In the ram of a terminal crimping applicator, two crimping blades must float up and down while an M5 screw through them clamps a punch in front; this part surrounds the screw and keeps the clamping force off the blades. Measured forward from the pocket floor, the blades and their spacer fill 6.64 mm and must stay 0.3 mm behind a shear face at 7 mm, and the punch's rear face lies at 10 mm; the spacer's bore is 8.2 mm, the blades' upright slots are 8.5 mm wide, the front one is 9.9 mm long and its blade can drop 0.95 mm, and a 4 mm pin crosses 10 mm below the screw's axis. Allow 6 kN of clamping force and 3,600 greased strokes an hour on a dry bench, for 1,000 pieces a year.

The screw must clamp this part and nothing that floats, so the sleeve runs the full 10 mm from pocket floor to punch. Its 8 mm body is 6.7 mm long, which leaves the 6.64 mm stack 0.06 mm of play and holds it 0.3 mm behind the shear.

The 14 mm flange, 3.3 mm thick, is the front stop. When the front blade drops, its slot ends 9.9 / 2 + 0.95 = 5.9 mm below the axis; the flange reaches 7 mm, so it still covers the slot and clears the pin by 1 mm.

A 5.1 mm bore passes the screw. The body then carries 6,000 / (π/4 × (8² − 5.1²)) = 200 MPa. I turn it from O1, then harden and grind it, because at every stroke the blades land on the body and the front one rubs on the flange, and the body's length sets their play.

The corner between body and flange has a relief 0.5 mm wide and 0.2 mm deep, cut into both body and flange face. Without it the wheel would leave a radius there, and with 0.06 mm of play the front blade's slot would land on it instead of on the body. In the relief the body carries 6,000 / (π/4 × (7.6² − 5.1²)) = 241 MPa, which hardened O1 bears easily.

The model, in CadQuery:

```python
"""Distance sleeve.

The axis is z and points backward: the shear face is at z = 0, the pocket floor at z = 7, the punch at z = -3.
Constants whose names end in Y are places along this axis.
"""

import cadquery as cq

CONDUCTOR_Y = (4, 7)
STACK = CONDUCTOR_Y[1]
SLEEVE_D, SLEEVE_FLANGE, SLEEVE_BORE = 8, 14, 5.1  # the crimpers float on the sleeve
SET_BACK = 0.3  # its flange keeps them this far behind the shear
RELIEF_W, RELIEF_DEPTH = 0.5, 0.2  # in body and flange face, so that grinding leaves no radius in their corner
PUNCH_Y = (-9, -3)

relief = (
    cq.Workplane("XY", origin=(0, 0, SET_BACK - RELIEF_DEPTH))
    .circle(SLEEVE_D / 2 + RELIEF_W)
    .circle(SLEEVE_D / 2 - RELIEF_DEPTH)
    .extrude(RELIEF_DEPTH + RELIEF_W)
)

result = (
    cq.Workplane("XY", origin=(0, 0, PUNCH_Y[1]))
    .circle(SLEEVE_FLANGE / 2)
    .extrude(SET_BACK - PUNCH_Y[1])
    .faces(">Z")
    .workplane()
    .circle(SLEEVE_D / 2)
    .extrude(STACK - SET_BACK)
    .faces(">Z")
    .workplane()
    .hole(SLEEVE_BORE)
    .cut(relief)
)
```
